The port side of our helicopter needs a coloured panel set into its plastic shell. It is trim and carries no load, but it sits in sun and wind.

Datum: the mast and the floor, seen from the side as (aft, up). The shell has a hollow 0.5 mm deep for this outline, with 1 mm to spare all round: (252, 371), (-131, 385), (-160, 345), (-100, 269), (-1, 269), (14, 345), (256, 343).

The hollow crosses a crease that runs nearly level, about 340 up. The shell's two flat faces meet there at 20°. The crease is relieved, so a small inside radius is no problem.

A vent grille sits in the same hollow, centred at (142, 351). It is 98 mm long at the bottom, 85 at the top and 11 high, and must stay free. Allow 0.2 mm for glue. Twenty a year.

Masking and spraying a seven-cornered field on a finished shell is slow, and a scratch means doing it again. A separate panel is painted on the bench and can be replaced.

I use 0.5 mm 5052-H32 sheet, laser-cut and folded once by 20° along the crease. This alloy folds without cracking. With 0.2 mm of glue under it, the panel stands 0.2 mm proud of the shell, and the hollow shields most of its edge from the wind.

Plastic and aluminium grow differently in the sun. Over 416 mm and 40 °C that is about 1.2 mm, or 0.6 mm at each end, which the 1 mm gap takes up. The glue should stay elastic.

A tapered notch in the lower edge clears the grille by 0.5 mm or more. The outer corners are rounded to 4 mm, so that they don't lift or cut hands.

The model, in FreeCAD:

```python
"""Port inset."""

import FreeCAD as App
import Part
from FreeCAD import Vector

POD_FACETS = {
    "band": [(186, -175, 341), (186, 263, 338), (177, -160, 393)],
    "flank": [(186, -175, 341), (186, 263, 338), (162, 128, 202)]}
POD_INSIDE = (120, 50, 330)
INSET = [(252, 371), (-131, 385), (-160, 345), (-100, 269), (-1, 269), (14, 345), (256, 343)]
INSET_NOTCH = [(196, 340), (186, 357), (98, 358), (88, 340)]
INSET_T, INSET_DEPTH, INSET_GLUE = 0.5, 0.5, 0.2


def slab(points, start, end, r=0):
    """Extrudes a (y, z) outline from x = start to x = end, its corners rounded to r."""
    corners = [Vector(start, y, z) for y, z in points]
    face = Part.Face(Part.makePolygon(corners + corners[:1]))
    solid = face.extrude(Vector(end - start, 0, 0))
    if r:
        solid = solid.makeFillet(r, [e for e in solid.Edges if e.BoundBox.XLength > (end - start) / 2])
    return solid


def facet(points, inside):
    """A point on the plane through three points, and its normal pointing away from inside."""
    a, b, c = [Vector(*p) for p in points]
    normal = (b - a).cross(c - a).normalize()
    return a, normal if normal.dot(a - Vector(*inside)) > 0 else normal * -1


def side_wedge(inset):
    """All that lies inboard of the two side facets."""
    body = Part.makeBox(120, 600, 200, Vector(100, -260, 230))
    for name in ("band", "flank"):
        point, normal = facet(POD_FACETS[name], POD_INSIDE)
        # a cylinder wide enough to take everything outboard of the facet
        body = body.cut(Part.makeCylinder(1000, 1000, point - normal * inset, normal))
    return body


inset = slab(INSET, 140, 200, 4)
inset = inset.cut(slab(INSET_NOTCH, 140, 200))
inset = inset.common(side_wedge(INSET_DEPTH - INSET_GLUE - INSET_T))
inset = inset.cut(side_wedge(INSET_DEPTH - INSET_GLUE))

result = inset
Part.show(result)
```
